The two legs of a farm drone splay outward and would spread under load. A bar ties them together in front, and another behind: 1,000 a year.

Datum: the bar's middle, x across the aircraft, z up.

- At each end a moulded clamp with a 20 mm bore grips the bar. The leg's axis crosses at x = ±241.8 mm, and the bar must stop at least 16 mm short of it to clear the leaning 25 mm leg.
- Each clamp has an M4 cross bolt at x = ±199.8 mm, lying 17.2° from horizontal.
- The front bar also carries two radar posts, bored 20.3 mm, each held by an upright M4 screw at x = ±81 mm. Posts and radars weigh under 1 kg.
- Standing full, the legs pull the bar with up to 210 N. Allow three times that for a hard landing.
- Rain, mud and fertiliser.

This is a light tie with a small bending load, so a plain tube does it: 6061-T6, 20 mm outside with a 1.5 mm wall, sawn to 444 mm, drilled and anodised. Its ends stop about 20 mm short of the legs' axes.

A hard landing pulls 630 N. Through the section at a cross hole, about 74 mm², that is 9 MPa. The M4 bolt bears on two walls with 630 / (2 × 4 × 1.5) = 53 MPa. The wall is therefore set by bearing and handling, not by the pull.

All holes are 4.5 mm and go right through. The outer pair is drilled at the clamps' angle and the inner pair upright. Both bars get all four holes, so there is one part to stock, and the rear one leaves its radar holes empty.

CAD program (build123d, mm):

```python
"""Crossbar."""

from build123d import *

ARM_Z = 560
CLEAR = {3: 3.4, 4: 4.5, 5: 5.5, 6: 6.6, 8: 8.2}
BEAM_H = 60
FOOT_D = 42
FOOT_X = 310
FOOT_Y = (228, 398)
LEG_TOP, KNEE_Z, SKID_Y, SKID_Z = (178, 260), 468, 108, 125  # bends of the leg, whose skid is raised in the middle to let the spread fertiliser out
SOCKET_T = 6
BAR_D = 20
BAR_WALL = 1.5
BAR_Z = 252
TEE_BOLT = 42
RADAR_POST_X = 81


def rod(at, way, d, length):
    return Solid.make_cylinder(d / 2, length, Plane(at, z_dir=way))


def drill(points, way, d, depth):
    add([rod(p, way, d, depth) for p in points], mode=Mode.SUBTRACT)


UP = (0, 0, 1)
LEG_SLOPE = (FOOT_X - LEG_TOP[0]) / (KNEE_Z - FOOT_D / 2)
LEG_HALF = [(*LEG_TOP, ARM_Z - BEAM_H / 2 - SOCKET_T), (*LEG_TOP, KNEE_Z), (FOOT_X, FOOT_Y[1], FOOT_D / 2), (FOOT_X, FOOT_Y[0], FOOT_D / 2), (FOOT_X - LEG_SLOPE * (SKID_Z - FOOT_D / 2), SKID_Y, SKID_Z)]
LEG_WAY = (Vector(LEG_HALF[2]) - Vector(LEG_HALF[1])).normalized()
TEE_AT = Vector(LEG_HALF[1]) + LEG_WAY * ((BAR_Z - KNEE_Z) / LEG_WAY.Z)
TEE_NORMAL = Vector(0, -LEG_WAY.Z, LEG_WAY.Y).normalized()
BAR_L = 2 * round(TEE_AT.X - 20)


def bar_holes():
    return [(Vector(s * (TEE_AT.X - TEE_BOLT), 0, 0), TEE_NORMAL) for s in (-1, 1)] + [(Vector(s * RADAR_POST_X, 0, 0), Vector(UP)) for s in (-1, 1)]


with BuildPart() as bar:
    with BuildSketch(Plane.YZ):
        Circle(BAR_D / 2)
        Circle(BAR_D / 2 - BAR_WALL, mode=Mode.SUBTRACT)
    extrude(amount=BAR_L / 2, both=True)
    for at, way in bar_holes():
        drill([at - way * BAR_D], way, CLEAR[4], 2 * BAR_D)

result = bar.part
```
